This cover closes an actuator's gearbox and ties it to the rear mounting adapter. Datum: screw axis at this cover's joint face, which meets the front housing through a gasket, 0.7 mm thick when bolted; depth runs backward, y up.
- Housing: 72.4 mm wide neck rounded about y 77.5, 78×58 mm rectangle about the axis, 75 mm circle about y −1.25; 3 mm dowels at x ±31.6, y 74; M5 thread at y 107.
- Four M5 bolts at x ±33, y ±23 pull the cover forward with 11,350 N in all.
- Adapter: 30 mm shank leaving backward, with an O-ring that seals in the cover and a 36 mm nut behind it; its 35 mm hexagon takes that pull at depth 38.5. It must not turn, but be settable in 30° steps.
- On the axis: 67 mm gear to depth 12.8, 41.5 mm clutch to 25.7.
- 8 mm gear pin at y 42, shim face at depth 14.8.
- Air leaves through a 12.7 mm membrane patch.
- −25 to 65 °C, IP45; 8,000 a year.

Four bolts pull this cover forward at 40 mm from the axis, while the adapter's hexagon holds it back in the middle. There the floor carries 11,350 / 314 mm² = 36 MPa. To take the bending between the two, a collar surrounds the adapter's socket, and three cross ribs, 4 mm wide and 20 mm deep, run from it to the side walls, two of them at the bolt rows. The collar's bore, 43 mm at its narrowest, still clears the clutch by 0.9 mm all round.

Zinc die casting forms ribs, collar and 3 mm side walls together, which suits 8,000 a year. The joint and the holes for pin, dowels and adapter are machined, and the outside is painted black.

The socket has twelve points, 5 mm deep, so the hexagon fits every 30° and cannot turn. A notch brings the top bolt's head to 16.5 mm from the joint, so a short bolt does. The 3 mm vent opens on a flat inner floor, where the membrane sticks.

The model, in CadQuery:

```python
"""Rear cover."""

import math
import cadquery as cq

BOLT_X, BOLT_Y = 33, 23  # the four M5 bolts that pull the cover forward
M5_CLEAR = 5.6
LEAD_IN = 0.5
MODULE = 1
PINION_TEETH, WHEEL_TEETH, CLUSTER_TEETH, OUTPUT_TEETH = 11, 60, 19, 65
CLUSTER_Y = MODULE * (CLUSTER_TEETH + OUTPUT_TEETH) / 2
MOTOR_Y = CLUSTER_Y + MODULE * (PINION_TEETH + WHEEL_TEETH) / 2
AXLE_D = 8
AXLE_BOSS_D = 14
BOX_W, BOX_H, BOX_R = 78, 58, 6  # the rectangle about the screw's axis
BULGE_D, BULGE_Y = 75, -1.25
NECK_W, WALL, ROOM_D, DRAFT = 72.4, 3, 70.8, 1.1
COVER_DEPTH, COVER_FLOOR, COVER_EDGE_R, COVER_BOSS_D, COVER_BOSS_H = 42.5, 4, 6, 43, 2.5
NOTCH_W, NOTCH_FLOOR, TOP_BOLT_Y = 16, 16.5, MOTOR_Y + 29.5
SOCKET_D, SOCKET_BORE, SOCKET_H, RIB_H, RIB_W = 50, 43, 5, 20, 4
DOWEL_D = 3
DOWEL_DEPTH = 7.5
DOWELS = [(-31.6, 74), (31.6, 74)]
COVER_AXLE_BOSS = 14.8
COVER_AXLE_DEPTH = 7.5
VENT_AT = (0, 80)
VENT_D = 3
EYE_THREAD = 30
EYE_AF = 35


def slope(degrees):
    return math.tan(math.radians(degrees))


def corners(x, y):
    return [(x, y), (-x, y), (-x, -y), (x, -y)]


BOLTS = corners(BOLT_X, BOLT_Y)


def discs(d, places=((0, 0),), z=0):
    """Circles on the level z, for bosses and holes."""
    return cq.Workplane("XY", origin=(0, 0, z)).pushPoints(list(places)).circle(d / 2)


def drilled(d, depth):
    """A blind hole that ends in a drill's point."""
    return (
        cq.Workplane("XZ")
        .polyline([(0, 0), (d / 2, 0), (d / 2, depth), (0, depth + d / 2 / slope(70))])
        .close()
        .revolve()
    )


def notch(width, z):
    return cq.Workplane("XY", origin=(0, TOP_BOLT_Y + 10, z)).slot2D(20 + width, width, 90)


def gear_room():
    """The room for the gears, between the bosses of bolts and dowels."""
    sketch = (
        cq.Sketch()
        .push([(0, MOTOR_Y / 2)])
        .rect(NECK_W - 2 * WALL, MOTOR_Y)
        .push([(0, MOTOR_Y)])
        .circle(NECK_W / 2 - WALL)
        .reset()
        .rect(BOX_W - 2 * WALL, BOX_H - 2 * WALL)
        .circle(ROOM_D / 2)
        .push(DOWELS)
        .circle((DOWEL_D + 2.6) / 2, mode="s")
        .push(BOLTS)
        .circle(10.4 / 2, mode="s")
        .push([(0, TOP_BOLT_Y + 10)])
        .slot(20, 10, 90, mode="s")
        .reset()
        .clean()
    )
    outline = sketch.faces().val().outerWire()
    return outline.offset2D(-2)[0].offset2D(2)[0]


def collar_and_ribs(z):
    """The socket's collar and its ribs, drafted downwards from the level z."""
    sketch = (
        cq.Sketch()
        .circle(SOCKET_D / 2)
        .push([(0, BOLT_Y), (0, RIB_W / 2 - BOLT_Y), (0, 0)])
        .rect(BOX_W, RIB_W)
        .reset()
        .clean()
        .vertices()
        .filter(lambda v: 5 < abs(v.Center().x) < 20)
        .fillet(1.2)
        .reset()
    )
    root = sketch.faces().val().outerWire()
    tip = root.offset2D(-RIB_H * slope(DRAFT), "intersection")[0]
    solid = cq.Solid.makeLoft(
        [root.moved(cq.Location((0, 0, z))), tip.moved(cq.Location((0, 0, z - RIB_H)))], True
    )
    return cq.Workplane(obj=solid)


floor = COVER_DEPTH - COVER_FLOOR

# The gearbox from the screw's axis up round the motor
upper = (
    cq.Workplane("XY")
    .moveTo(-NECK_W / 2, 0)
    .lineTo(NECK_W / 2, 0)
    .lineTo(NECK_W / 2, MOTOR_Y)
    .threePointArc((0, MOTOR_Y + NECK_W / 2), (-NECK_W / 2, MOTOR_Y))
    .close()
    .extrude(COVER_DEPTH, taper=DRAFT)
    .faces(">Z")
    .edges("not <Y")
    .fillet(COVER_EDGE_R)
)
bulge = (
    discs(BULGE_D, [(0, BULGE_Y)])
    .extrude(COVER_DEPTH, taper=DRAFT)
    .faces(">Z")
    .edges()
    .fillet(COVER_EDGE_R)
)

room = (
    cq.Workplane("XY")
    .add(gear_room())
    .toPending()
    .extrude(floor, taper=DRAFT)
    .faces(">Z")
    .edges()
    .fillet(1)
)
room = room.cut(notch(NOTCH_W + 2 * WALL, floor).extrude(NOTCH_FLOOR - WALL - floor, taper=DRAFT))
room = room.cut(collar_and_ribs(floor))  # a collar and ribs carry the pull from the adapter to the four bolts
bore_h = RIB_H - SOCKET_H
room = room.union(
    discs(SOCKET_BORE + 2 * bore_h * slope(DRAFT), z=floor - RIB_H).extrude(bore_h, taper=DRAFT)
)
room = room.cut(
    discs(AXLE_BOSS_D + 1, [(0, CLUSTER_Y)], floor).extrude(COVER_AXLE_BOSS - floor, taper=1.5)
)

# twelve points index the rear adapter in steps of 30 degrees
socket = cq.Sketch()
for turn in (0, 30):
    socket = socket.regularPolygon((EYE_AF / 2 + 0.3) / math.cos(math.radians(30)), 6, turn)
socket = socket.clean()

cover = (
    cq.Workplane("XY")
    .placeSketch(cq.Sketch().rect(BOX_W, BOX_H).vertices().fillet(BOX_R).reset())
    .extrude(COVER_DEPTH, taper=DRAFT)
    .union(upper)
    .union(bulge)
    .union(discs(COVER_BOSS_D, z=COVER_DEPTH).extrude(COVER_BOSS_H, taper=10))
    .cut(room)
    .cut(notch(NOTCH_W + 0.6, COVER_DEPTH).extrude(NOTCH_FLOOR - COVER_DEPTH, taper=DRAFT))
    .cut(
        cq.Workplane("XY", origin=(0, 0, floor - SOCKET_H))
        .placeSketch(socket)
        .extrude(SOCKET_H, taper=2)
    )
    .cut(discs(EYE_THREAD, z=floor).extrude(COVER_FLOOR + COVER_BOSS_H))
    .cut(discs(EYE_THREAD + LEAD_IN * 2 * slope(40), z=floor).extrude(LEAD_IN, taper=40))  # for the O-ring
    .cut(discs(M5_CLEAR + 0.9, BOLTS).extrude(COVER_DEPTH, taper=0.6))
    .cut(discs(M5_CLEAR + 0.6, [(0, TOP_BOLT_Y)]).extrude(NOTCH_FLOOR, taper=1))
)
for x, y in DOWELS:
    cover = cover.cut(drilled(DOWEL_D + 0.03, DOWEL_DEPTH).translate((x, y, 0)))
cover = (
    cover.cut(discs(AXLE_D + 0.03, [(0, CLUSTER_Y)], COVER_AXLE_BOSS).extrude(COVER_AXLE_DEPTH))
    .cut(discs(AXLE_D - 1, [(0, CLUSTER_Y)], COVER_AXLE_BOSS).extrude(floor - COVER_AXLE_BOSS, taper=1.5))
    .cut(discs(VENT_D, [VENT_AT], floor).extrude(COVER_FLOOR, taper=2))
)

result = cover
```
